This is the fixed outer body of a planetary gear motor. Datum: its rear mouth.

- Planets: nylon, the last three with 30% glass, lightly greased, 18 teeth, module 0.35, 25°, shift −0.2, orbit 5.25 mm, at 1.3–2.7, 4.1–5.5 and 6.9–10.4 mm. The last carry most.
- Output, in PBT with 30% glass: a 14.5 mm disc at 10.9–11.8, a 10.6 mm journal to 13.76, then a 12.4 mm retainer. It needs guiding, with 0.12 mm end play, against 10 N sideways and 30 N rearward.
- Motor adapter: a 17.65 mm spigot, 1 mm long, with crush ribs. A loose steel thrust washer, 17.5 mm across, lies before it at 1.0–1.2. Two opposite tongues, 3 wide, 0.85 thick and 21.4 over their outsides, have outward hooks catching at 2.76 and ending at 4.26.
- Host cradle: 20 mm bore, front edge at 15.3. Up to 5.3 it has a top slot 6.2 wide and 0.8 deep, and side windows 5.4 wide and 24 across, in line with the tongues. These take 0.38 N m.
- 60 °C; 500,000 yearly.

One acetal moulding serves as ring gear, output bearing and outer case, which saves parts and keeps gears and bearing in line, since one core forms both. Acetal slides well against the plain nylon planets. The glass in the last planets and in the output can scour it, and the load is highest there, so wear of the last stage's teeth and of the bearing is an open risk: greased gearboxes must run at the rated 0.098 N m and 60 °C, with 10 N sideways and 30 N rearward on the output, for the host's whole life, and both be measured, before series production.

The ring needs 12 + 2 × 18 = 48 teeth. They are straight for the last 4.7 mm, around the loaded stage, and drafted by 0.6° toward the mouth so that the core draws out. Their first 0.3 mm is pointed to let planets in. The wall outside the roots is about 1.1 mm.

The front wall has a 10.8 mm bore, 1.84 mm long. Disc and retainer run against its two faces, the retainer in a 12.8 mm well.

Two loops, 23 mm across and 5.2 mm wide, catch the hooks and fill the cradle's windows; a 6 mm lug fills its slot. The loops' slots sink into the barrel so that the hooks can duck, which leaves about 0.5 mm of wall there.

The model, in CadQuery:

```python
"""Gear housing. Z = 0 is the mouth, which meets the adapter's rim."""

from math import acos, cos, degrees, pi, radians, sin, tan
import cadquery as cq

DRAFT = 0.6
LEAD_IN = 0.3
EDGE_BREAK = 0.15
INSIDE_R = 0.4  # inside corners of mouldings
MODULE, PRESSURE_ANGLE, SHIFT, BACKLASH = 0.35, 25, 0.2, 0.08
SUN_TEETH = 12
PLANET_TEETH = 18
RING_TEETH = SUN_TEETH + 2 * PLANET_TEETH
RING_TIP_D = 16.2
RING_ROOT_D = 17.5
TOOTH_LEAD = 0.3
NOSE_THINNING = 0.35
RING_NOSE_D = 16.8
NARROW_FACE, WIDE_FACE, SIDE_PLAY = 1.4, 3.5, 0.1
PIN_SHOULDER = 0.4
CARRIER_THICKNESS = 0.8
WASHER_THICKNESS = 0.2
BARREL_D = 20
ADAPTER_RIM = 2.2
ADAPTER_THICKNESS = 3.2
SPIGOT_D = 17.7
SEAT_DRAFT = 3
TONGUE_WIDTH, TONGUE_THICKNESS, TONGUE_PLAY = 3, 0.85, 0.05
HOOK_LENGTH = 1.5
HOOK_BARB = 0.45
CATCH_RAKE = 12  # hook and loop are raked back, so that a pull draws them together
FRONT_AT, BARREL_DRAFT = 17.5, 0.8
OVER_LOOPS, LOOP_WIDTH, LOOP_LENGTH, LOOP_WALL, LOOP_CORNER_R = 23, 5.2, 2.8, 0.75, 1.1
KEY_LUG_WIDTH, KEY_LUG_PROUD = 6, 0.6
RECESS_D, RECESS_DEPTH, RECESS_DRAFT, WELL_D, WELL_DEPTH = 17.6, 0.7, 3, 12.8, 0.9
PITS, PIT_D, PIT_DEPTH, PIT_TURN = 3, 1.6, 0.2, 60
DISC_ROOM_D, ROOM_TAPER, STRAIGHT_TEETH = 16, 0.1, 4.7
BEARING_D, BEARING_BOSS_D, BEARING_BOSS = 10.8, 13.8, 1
HOUSING_LENGTH = FRONT_AT - ADAPTER_RIM
WELL_AT = FRONT_AT - RECESS_DEPTH - WELL_DEPTH
SLOT_OUT = OVER_LOOPS / 2 - LOOP_WALL
TONGUE_OUT = SLOT_OUT - TONGUE_PLAY
TONGUE_IN = TONGUE_OUT - TONGUE_THICKNESS
SLOT_IN = TONGUE_IN - HOOK_BARB - TONGUE_PLAY
SLOT_WIDTH = TONGUE_WIDTH + 2 * TONGUE_PLAY
SLOT_LENGTH = LOOP_LENGTH + HOOK_LENGTH + LEAD_IN
OUTPUT_DISC = 0.9
THRUST_PLAY = 0.06
FACES = (NARROW_FACE, NARROW_FACE, WIDE_FACE)
STAGE_STEP = NARROW_FACE + PIN_SHOULDER + CARRIER_THICKNESS + 2 * SIDE_PLAY
PLANETS_AT = [ADAPTER_THICKNESS + WASHER_THICKNESS + SIDE_PLAY + k * STAGE_STEP for k in range(len(FACES))]
CARRIERS_AT = [start + face + SIDE_PLAY + PIN_SHOULDER for start, face in zip(PLANETS_AT, FACES)]


def polar(radius, angle):
    return radius * cos(radians(angle)), radius * sin(radians(angle))


def rims(part, diameter, z):
    """The edges of that diameter about the axis at height z."""
    round_edges = part.edges("%CIRCLE")
    return round_edges.filter(
        lambda e: abs(2 * e.radius() - diameter) < 0.01 and (e.Center() - cq.Vector(0, 0, z)).Length < 0.01
    )


def cone(bottom_d, top_d, height, z=0.0):
    """A cone about the axis, standing at height z."""
    return cq.Solid.makeCone(bottom_d / 2, top_d / 2, height, cq.Vector(0, 0, z))


def gear_section(teeth, shift, thinning, inner_d, outer_d):
    """Involute teeth between two diameters, the first on +X."""
    alpha = radians(PRESSURE_ANGLE)
    base_r = MODULE * teeth / 2 * cos(alpha)
    thickness = MODULE * (pi / 2 + 2 * shift * tan(alpha)) - thinning
    inner, outer = inner_d / 2, outer_d / 2
    flank = (inner, (2 * inner + outer) / 3, outer)

    def half(radius):
        roll = acos(base_r / radius)
        return degrees(thickness / (MODULE * teeth) + tan(alpha) - alpha - tan(roll) + roll)

    def arc(*points):
        return cq.Edge.makeThreePointArc(*[cq.Vector(*polar(r, angle)) for r, angle in points])

    edges = []
    pitch = 360 / teeth
    for k in range(teeth):
        middle = k * pitch
        edges += [
            arc(*[(r, middle - half(r)) for r in flank]),
            arc((outer, middle - half(outer)), (outer, middle), (outer, middle + half(outer))),
            arc(*[(r, middle + half(r)) for r in reversed(flank)]),
            arc((inner, middle + half(inner)), (inner, middle + pitch / 2), (inner, middle + pitch - half(inner))),
        ]
    return cq.Wire.assembleEdges(edges)


def ring_room_section(relief=0.0, nose=False):
    """The room inside the ring gear, which has a tooth on +X; relief widens it all round."""
    thinning, tip_d = (NOSE_THINNING, RING_NOSE_D) if nose else (BACKLASH / 2, RING_TIP_D)
    widening = thinning + 2 * relief / cos(radians(PRESSURE_ANGLE))
    room = gear_section(RING_TEETH, -SHIFT, -widening, tip_d + 2 * relief, RING_ROOT_D + 2 * relief)
    return room.rotate(cq.Vector(0, 0, 0), cq.Vector(0, 0, 1), 180 / RING_TEETH)


def tongue_slots():
    """The ways through both loops, sunk into the barrel so that the hooks can duck."""
    return (
        cq.Workplane("XY")
        .rarray(SLOT_IN + SLOT_OUT, 1, 2, 1)
        .rect(SLOT_OUT - SLOT_IN, SLOT_WIDTH)
        .extrude(SLOT_LENGTH)
    )


teeth_from, teeth_to = PLANETS_AT[0] - ADAPTER_RIM, CARRIERS_AT[-1] - ADAPTER_RIM
straight_from = teeth_to - STRAIGHT_TEETH
wall_from, wall_to = teeth_to + OUTPUT_DISC + THRUST_PLAY, HOUSING_LENGTH - RECESS_DEPTH
slope, seat_slope = tan(radians(DRAFT)), tan(radians(SEAT_DRAFT))
recess_slope = tan(radians(RECESS_DRAFT))
mouth_d = SPIGOT_D + 2 * (ADAPTER_THICKNESS - ADAPTER_RIM) * seat_slope
bearing = WELL_AT - ADAPTER_RIM - wall_from
bearing_mouth_d = BEARING_D + 2 * bearing * slope

housing = (
    cq.Workplane("XY")
    .circle(BARREL_D / 2)
    .extrude(HOUSING_LENGTH, taper=BARREL_DRAFT)
    .edges(">Z")
    .fillet(LEAD_IN)
)

# two snap loops, and the lug that keys the barrel in its host
lug = (
    cq.Sketch()
    .circle(BARREL_D / 2 + KEY_LUG_PROUD)
    .push([(0, OVER_LOOPS / 2)])
    .rect(KEY_LUG_WIDTH, OVER_LOOPS, mode="i")
    .reset()
    .vertices(">Y")
    .fillet(LEAD_IN)
)
loops = cq.Sketch().rect(OVER_LOOPS, LOOP_WIDTH).vertices().fillet(LOOP_CORNER_R)
for sketch in (lug, loops):
    housing = housing.union(cq.Workplane("XY").placeSketch(sketch).extrude(LOOP_LENGTH, taper=DRAFT))
housing = housing.cut(tongue_slots())
catch = (
    cq.Workplane("XY")
    .box(LOOP_WIDTH, LOOP_WIDTH, LOOP_WALL, centered=(False, True, False))
    .rotate((0, 0, 0), (0, 1, 0), CATCH_RAKE)
    .translate((TONGUE_OUT, 0, LOOP_LENGTH))
)
housing = housing.cut(catch).cut(catch.rotate((0, 0, 0), (0, 0, 1), 180))

# spigot seat, at size where the spigot ends
housing = housing.cut(cone(mouth_d, mouth_d - 2 * teeth_from * seat_slope, teeth_from))
housing = rims(housing, mouth_d, 0).chamfer(EDGE_BREAK)

# room for the output's disc, cored out round the bearing's boss
room = (
    cq.Sketch()
    .polygon([
        (0, teeth_to),
        (DISC_ROOM_D / 2, teeth_to),
        (DISC_ROOM_D / 2 - ROOM_TAPER, wall_from + BEARING_BOSS),
        ((BEARING_BOSS_D + ROOM_TAPER) / 2, wall_from + BEARING_BOSS),
        (BEARING_BOSS_D / 2, wall_from),
        (0, wall_from),
        (0, teeth_to),
    ])
    .vertices(">Y")
    .fillet(INSIDE_R)
)
housing = housing.cut(cq.Workplane("XZ").placeSketch(room).revolve(360, (0, 0, 0), (0, 1, 0)))

# the output's bearing, at size at its outer end, and the well for its retainer
housing = housing.cut(cone(bearing_mouth_d, BEARING_D, bearing, wall_from))
housing = housing.cut(cone(WELL_D, WELL_D + 2 * WELL_DEPTH * recess_slope, WELL_DEPTH, WELL_AT - ADAPTER_RIM))
housing = rims(housing, bearing_mouth_d, wall_from).chamfer(EDGE_BREAK)

# ring gear: pointed at the mouth, drafted round the two light stages, straight round the last
ring = [
    ring_room_section((straight_from - z) * slope, nose=z == teeth_from).translate(cq.Vector(0, 0, z))
    for z in (teeth_from, teeth_from + TOOTH_LEAD, straight_from)
]
housing = housing.cut(cq.Solid.makeLoft(ring, True))
housing = housing.cut(cq.Solid.extrudeLinear(ring[-1], [], cq.Vector(0, 0, teeth_to - straight_from)))

# sunken front face with three pits
housing = housing.cut(cone(RECESS_D - 2 * RECESS_DEPTH * recess_slope, RECESS_D, RECESS_DEPTH, wall_to))
pit = cone(PIT_D - 2 * PIT_DEPTH, PIT_D, PIT_DEPTH, -PIT_DEPTH)
pits = (
    cq.Workplane("XY", origin=(0, 0, wall_to))
    .polarArray((RECESS_D + WELL_D) / 4, PIT_TURN, 360, PITS)
    .eachpoint(lambda loc: pit.moved(loc), True)
)
housing = housing.cut(pits)

result = housing
```
